- Closes the opening through which a technician reaches and draws out a mobile robot's battery.
- Datum: the robot's centre line and the ground.
- The surrounding skirt is 1.5 mm sheet with an opening 238 wide, from its lower edge at 28 up to 178. The hatch sits flush in it.
- Behind it stands a steel frame, its face level with the skirt's inner face, with M4 threads at ±112, heights 40 and 166.
- The battery's handle ends 3.5 mm behind that face.
- The skirt's bottom flange, 28 to 30 high, ends at the same face. The skirt comes off by sliding forward, and must not do so while the hatch is on.
- Knocks from feet and trolleys, daily wiping.
- 150 a year.

Flush with a 1.5 mm skirt and backed by a frame, the hatch is simply a 1.5 mm sheet of DC01, laser-cut and powder coated. It needs no folds. The frame supports it near its edges, and a fold inward at the sides would strike that frame.

It measures 236 × 149 mm, which leaves a 1 mm gap at both sides and at the top. That is enough for the coating and for some misalignment of the skirt.

The lower edge goes right down to 28 mm. There it overlaps the skirt's 2 mm flange from the front, so the skirt cannot slide forward until the hatch is off, and no extra lock is needed.

Four 4.5 mm holes near the corners take the M4 screws.

The part in OpenSCAD (millimetres):

```openscad
// Front hatch.

$fn = 96;

LENGTH = 780;
SKIN = 1.5;
END = LENGTH / 2;
SKIRT_Z = 28;
HATCH_W = 238;
HATCH_TOP = 178;
HATCH_SCREW_X = 112;
HATCH_SCREW_Z = [40, 166];
SEAM = 1;
HATCH_CORNER = 2;
CLEAR_M4 = 4.5;
HATCH_SCREWS = [for (x = [-HATCH_SCREW_X, HATCH_SCREW_X], z = HATCH_SCREW_Z) [x, z]];

module rounded_rectangle(size, r) {
    offset(r = r)
        square([size[0] - 2 * r, size[1] - 2 * r], center = true);
}

module hatch() {
    translate([0, SKIN - END, 0])
        rotate([90, 0, 0])
            linear_extrude(height = SKIN)
                difference() {
                    translate([0, (SKIRT_Z + HATCH_TOP - SEAM) / 2])
                        rounded_rectangle([HATCH_W - 2 * SEAM, HATCH_TOP - SEAM - SKIRT_Z], HATCH_CORNER);
                    for (p = HATCH_SCREWS)
                        translate(p)
                            circle(d = CLEAR_M4);
                }
}

hatch();
```
